- One side wall of a drone's fogger box, the left one seen from the front. It closes a U-shaped tray of 1 mm sheet, 374 mm long inside, and supports the flat lid 112 mm above the tray's floor.
- Datum: middle of the length, underside of the tray; (along toward the rear, up) in mm.
- Two hangers carry the box here, by M4 screws at (-147, 14), (-127, 14), (-1, 14) and (19, 14). A 3 g landing puts 90 N on them.
- Hose fittings, 14 mm: (-162, 35), (110, 35), (30, 88). Cable plug, 16 mm: (-162, 69).
- 3 mm rivets: lid keeper (±4.5, 106), strap eye (-48, 66) and (-26, 66).
- Tray rivets, 10 mm in from the outer face: front at heights 34 and 99; rear at 10, 33, 49 and 99; floor at ±100. The rear ones at 10 and 33 also hold the petrol tank's shelf, outside the tray. The full tank's middle is at 254 along, and with its shelf and valves it makes up about half the weight on the hangers.
- Splashes and vibration; 60 a year.

The wall needs many exact holes and edges to rivet to, at 60 a year. Laser-cut and bent sheet gives both without a special tool. I use 5052-H32 aluminium, which bends without cracking and resists splashes.

The panel is a shallow pan of 1 mm sheet, 374 x 112 mm, with an 18 mm flange turned inward on all four edges. The end and bottom flanges lie against the tray and take its eight rivets. The top flange gives the lid a flat seat. Together they stiffen a thin wall that carries the hangers.

The inside bend radius is 1.5 mm. Each flange stops short of the corners, so the bends don't meet and need no welding. This leaves an opening of about 4 x 4 mm at each corner, which would let splashes in. After riveting, I close all four with polysulphide sealant, which resists petrol and stays elastic under vibration. At the top it is struck off flush with the lid's seat, and it cures before the lid goes on, so that the lid still lifts off.

The petrol tank hangs behind both hangers and puts the centre of mass near 127 along. In a hard landing the rear hanger therefore takes 90 x (127 + 137) / 146 = 163 N, and the front one holds the box down. Each of the rear hanger's two M4 screws bears 81 N on 4 x 1 mm, about 20 MPa. The sheet yields at some 160 MPa, so it needs no doubling plate. Rivet holes are 3.1 mm, and screw holes 4.5 mm.

The part in build123d (millimetres):

```python
"""Box left side. x = 0 is the middle of the box's width, and this wall's outer face lies at x = -98; y runs along toward the rear, z up from the tray's underside."""

from build123d import *

X, Y, Z = Vector(1, 0, 0), Vector(0, 1, 0), Vector(0, 0, 1)
BOTH = (1, -1)
CLEAR = {3: 3.4, 4: 4.5, 5: 5.5, 6: 6.6}
RAIL_Y = 73
RAIL_Z = 168
HANGER_SCREWS = [(s * 10, 29) for s in BOTH]
BOX_AT, BOX_W, BOX_L, BOX_H = Vector(-69, 64, 183), 196, 376, 113
SHEET_T, BEND_R, BOX_FLANGE, FLANGE_INSET = 1, 1.5, 18, 1.5
RIVET_HOLE, CLINCH_HOLE = 3.1, 4.2
RIVET_X, RIVET_ZS, FLOOR_RIVET_YS = 88, {-1: (34, 99), 1: (49, 99)}, (-100, 100)
PUMP_AT, PUMP_SCREWS = (67, 55), [(a * 22, b * 20.5) for a in BOTH for b in BOTH]
VALVE_AT, VALVE_SCREW = (-36, 77), 28
UNIONS = [(3, 61), (61, 94)]
UNION_D = 12
INLET_D = 14
DRAINS = [(-30, 13), (63, 13)]
GROMMET_D = 10
INLETS, BRASS_INLET, BOX_PLUG, BOX_PLUG_D = [(-162, 35), (110, 35)], (30, 88), (-162, 69), 16
PULSE_HOLE, SPARK_HOLE, AIR_HOLE, VALVE_LEAD_HOLE = (172, 54), (16, 58), (174, 101), (-70, 22)
STRAP_EYES, EYE_RIVETS = {-1: (-37, 66), 1: (-137, 58)}, (-11, 11)
KEEPER_DROP = 8
KEEPER_RIVETS = (-4.5, 4.5)
AIR_PUMP_AT, COIL_AT, FLAME_SWITCH_AT, FOOT_SCREW = (-35, 110), (50, -25), (30, 150), 18
FUEL_VALVE_AT = (30, 22)
DUMP_VALVE_AT = (-36, 22)
SWITCH_BOARD_AT = (-32, -50)
SWITCH_BOARD_SCREWS = [(a * 35, b * 30) for a in BOTH for b in BOTH]
SHELF_RIVETS, CORNER_RIVETS = ([(s * x, z) for s in BOTH for z in (10, 33)] for x in (60, RIVET_X))
BURNER_AT = Vector(129, 240, 241)
NECK_Z = 55
CARB_SCREW_Y = 14.5
CARB_AT = Vector(BOX_AT.X + BOX_W / 2, BURNER_AT.Y - NECK_Z, BURNER_AT.Z)


def at(x, y, z, way=Z):
    """A place whose z axis points along way: out of the work, for a hole or a screw."""
    return Plane((x, y, z), z_dir=way).location


def bore(d, depth, *places):
    with Locations(*places):
        Cylinder(d / 2, depth, align=(Align.CENTER, Align.CENTER, Align.MAX), mode=Mode.SUBTRACT)


def block(xs, ys, zs, mode=Mode.ADD):
    with Locations((min(xs), min(ys), min(zs))):
        Box(abs(xs[1] - xs[0]), abs(ys[1] - ys[0]), abs(zs[1] - zs[0]), align=Align.MIN, mode=mode)


def about(width):
    return -width / 2, width / 2


def outline(*corners):
    """A face through corners (u, v) or (u, v, radius)."""
    with BuildSketch() as sketch:
        area = sum(a[0] * b[1] - a[1] * b[0] for a, b in zip(corners, corners[1:] + corners[:1]))
        Polygon(*[c[:2] for c in (corners if area > 0 else corners[::-1])], align=None)
        for c in corners:
            if len(c) > 2:
                fillet(sketch.vertices().sort_by_distance(c[:2])[0], c[2])
    return sketch.sketch


def channel(half, leg):
    """The section of a sheet bent to a U that stands on v = 0."""
    t, r = SHEET_T, BEND_R
    return outline((-half, leg), (-half, 0, r + t), (half, 0, r + t), (half, leg), (half - t, leg), (half - t, t, r), (t - half, t, r), (t - half, leg))


KEEPER_HOLES = [(u, BOX_H + SHEET_T - KEEPER_DROP) for u in KEEPER_RIVETS]
EYE_HOLES = {side: [(y + u, z) for u in EYE_RIVETS] for side, (y, z) in STRAP_EYES.items()}
FUEL_VALVE_HOLES = [(x + s * FOOT_SCREW, z) for x, z in (FUEL_VALVE_AT, DUMP_VALVE_AT) for s in BOTH]
FRONT_RIVETS = [(s * RIVET_X, z) for s in BOTH for z in RIVET_ZS[s]]
REAR_RIVETS = [(s * RIVET_X, z) for s in BOTH for z in RIVET_ZS[1]]  # above the shelf
FLOOR_RIVETS = [(s * RIVET_X, y) for s in BOTH for y in FLOOR_RIVET_YS]
PUMP_HOLES = [(PUMP_AT[0] + x, PUMP_AT[1] + z) for x, z in PUMP_SCREWS]
VALVE_HOLES = [(VALVE_AT[0] + s * VALVE_SCREW, VALVE_AT[1]) for s in BOTH]
FOOT_HOLES = [(x + s * FOOT_SCREW, y) for x, y in (AIR_PUMP_AT, COIL_AT, FLAME_SWITCH_AT) for s in BOTH]
STANDOFF_HOLES = [(SWITCH_BOARD_AT[0] + x, SWITCH_BOARD_AT[1] + y) for x, y in SWITCH_BOARD_SCREWS]
HANGER_HOLES = [(s * RAIL_Y - BOX_AT.Y + y, RAIL_Z - BOX_AT.Z + z) for s in BOTH for y, z in HANGER_SCREWS]
CARB_HOLES = [(CARB_AT.Y - BOX_AT.Y + s * CARB_SCREW_Y, CARB_AT.Z - BOX_AT.Z) for s in BOTH]
TRAY_ENDS = {-1: [(RIVET_HOLE, FRONT_RIVETS + KEEPER_HOLES), (CLEAR[4], PUMP_HOLES + VALVE_HOLES), (UNION_D, UNIONS), (GROMMET_D, DRAINS)],
             1: [(RIVET_HOLE, REAR_RIVETS + SHELF_RIVETS + CORNER_RIVETS + KEEPER_HOLES), (CLEAR[3], FUEL_VALVE_HOLES), (GROMMET_D, [VALVE_LEAD_HOLE])]}
TRAY_FLOOR = [(RIVET_HOLE, FLOOR_RIVETS), (CLEAR[3], FOOT_HOLES), (CLINCH_HOLE, STANDOFF_HOLES)]
SIDE_HOLES = {-1: [(CLEAR[4], HANGER_HOLES), (RIVET_HOLE, KEEPER_HOLES + EYE_HOLES[-1]), (INLET_D, INLETS + [BRASS_INLET]), (BOX_PLUG_D, [BOX_PLUG])],
              1: [(CLEAR[4], HANGER_HOLES + CARB_HOLES), (RIVET_HOLE, KEEPER_HOLES + EYE_HOLES[1]), (GROMMET_D, [PULSE_HOLE, SPARK_HOLE, AIR_HOLE])]}


def flange_holes(side, end):
    """The tray's holes that also pass a side panel's flange."""
    return [(d, [(x, v) for x, v in places if side * x > BOX_W / 2 - BOX_FLANGE]) for d, places in (TRAY_ENDS[end] if end else TRAY_FLOOR)]


side = -1

half_l, half_h, edge = BOX_L / 2 - SHEET_T, (BOX_H - SHEET_T) / 2, SHEET_T + BEND_R
middle = Vector(side * BOX_W / 2, 0, SHEET_T + half_h)
# The flanges stop short of the corners; sealant closes the four openings after riveting
with BuildPart() as panel:
    extrude(Plane(middle, x_dir=Y, z_dir=side * Z) * channel(half_l, BOX_FLANGE), half_h - edge - FLANGE_INSET, both=True)
    extrude(Plane(middle, x_dir=Z, z_dir=-side * Y) * channel(half_h, BOX_FLANGE), half_l - edge - FLANGE_INSET, both=True)
    block((middle.X, middle.X - side * SHEET_T), about(2 * (half_l - edge)), (SHEET_T + edge, BOX_H - edge))
    for d, places in SIDE_HOLES[side]:
        bore(d, SHEET_T, *[at(middle.X, y, z, side * X) for y, z in places])
    for end in (-1, 0, 1):
        for d, places in flange_holes(side, end):
            for x, v in places:
                bore(d, SHEET_T, at(x, end * half_l, v, end * Y) if end else at(x, v, 2 * SHEET_T))

result = panel.part
```
